Inside a soft-serve barrel a beater turns at 187 rpm, clockwise seen from the front. Its scrapers lift frozen mix off the wall. This part, in the beater's middle, must move that mix forward and keep it turning over.

- Three bars run parallel to the axis, 120° apart, with their inner faces at 25.5 mm radius. The part is carried by them.
- A 16 mm shaft runs through the centre. Mix must pass freely between shaft and part.
- Two end plates leave 108 mm of length between them.
- Allow 8 N·m on this part, a third of the beater's 24 N·m.
- Food contact, washed daily. Bars are stainless steel 304.
- Yearly need: 300.

An open coil of 6 mm rod does the job and leaves nothing that traps mix. It makes one right-hand turn over 96 mm, which drives the mix forward for this direction of rotation. With the rod's thickness it takes 102 mm, 3 mm clear of each end plate.

The rod's centre lies at 22.5 mm radius, so its outside just touches the bars and can be welded to them. One full turn meets the bars at four points. Inside, 11.5 mm stay open to the shaft.

8 N·m at 22.5 mm is 356 N, about 119 N on each of three spans of 57 mm. With the ends held, that bends the rod to some 27 MPa. Round 304 rod, wound on a mandrel, welds to the bars and washes easily.

The part in FreeCAD (millimetres):

```python
"""Beater flight."""

import FreeCAD as App
import Part
from FreeCAD import Vector

REAR = Vector(0, 1, 0)
BAR_R = 30.5
BAR = (10, 6)
FLIGHT_WIRE, FLIGHT_PITCH, FLIGHT_TURNS = 6, 96, 1
FLIGHT_R = BAR_R - BAR[0] / 2 - FLIGHT_WIRE / 2


def wound(d, r, pitch, turns):
    """Wire in a right-handed helix about z, from (r, 0, 0).

    The circle lies in a plane through z, not square to the wire, so the coil is drawn oval, 6 x 5; the real rod is round, 6.
    """
    path = Part.Wire(Part.makeHelix(pitch, pitch * turns, r).Edges)
    section = Part.Wire(Part.Circle(Vector(r, 0, 0), REAR, d / 2).toShape())
    return path.makePipeShell([section], True, True)


flight = wound(FLIGHT_WIRE, FLIGHT_R, FLIGHT_PITCH, FLIGHT_TURNS)

result = flight
Part.show(result)
```
